- A bright, metallic-looking button that finishes the top of a drone's propeller and hides its screw.
- Datum (mm): the propeller's shoulder, a flat ring 8.5 across.
- From it rises a spigot, 6.0 across for the first 2.0, then narrowing to 3.2 across at 3.7.
- A screw crosses the spigot 1.5 above the shoulder. Its head reaches 2.6 from the axis and must not work loose.
- Spins at up to 6,000 rpm and must run true. Vibration is constant.
- It must come off by hand tool when a propeller is changed, and go back on.
- Made 800,000 times a year.

It should look like metal but weigh little on a spinning part, so I mould it in ABS, which takes chrome plating well.

The cap holds by its bore alone: 5.92 mm on the 6.0 mm spigot, with about 1.6 mm of straight grip. The bore is masked during plating, so the chrome doesn't eat into that fit. A flare at the mouth starts it on the spigot.

Outside it is a dome 9.0 mm across and 5.1 mm high, slightly wider than the shoulder. Being round, it stays balanced however it is pushed on. Inside, the roof is 4.0 mm up, 0.3 mm above the spigot, so the rim always seats first. The bore's wall stands less than 0.4 mm from the screw's head, so the screw can't back out while the cap is on.

CAD program (CadQuery, mm):

```python
"""Cap. Pushed over the propeller's spigot down to the hub. It hides the cross screw and keeps it from backing out."""

import cadquery as cq

CAP_R, CAP_Z, CAP_TOP = 4.5, 52.2, 57.3
SPIGOT_R, SPIGOT_Z, CAP_GRIP = 3, 55.9, 0.04  # the cap is pushed over the hub's spigot

height, bore_r, roof = CAP_TOP - CAP_Z, SPIGOT_R - CAP_GRIP, SPIGOT_Z - CAP_Z + 0.3
cap = (
    cq.Workplane("XZ")
    .moveTo(CAP_R, 0)
    .threePointArc((3.5, 3.0), (0.8, height))
    .lineTo(0, height)
    .lineTo(0, roof)
    .lineTo(1.5, roof)  # inside
    .lineTo(bore_r, 2.2)
    .lineTo(bore_r, 0.4)
    .lineTo(bore_r + 0.35, 0)
    .close()
    .revolve(360, (0, 0, 0), (0, 1, 0))
)

result = cap
```
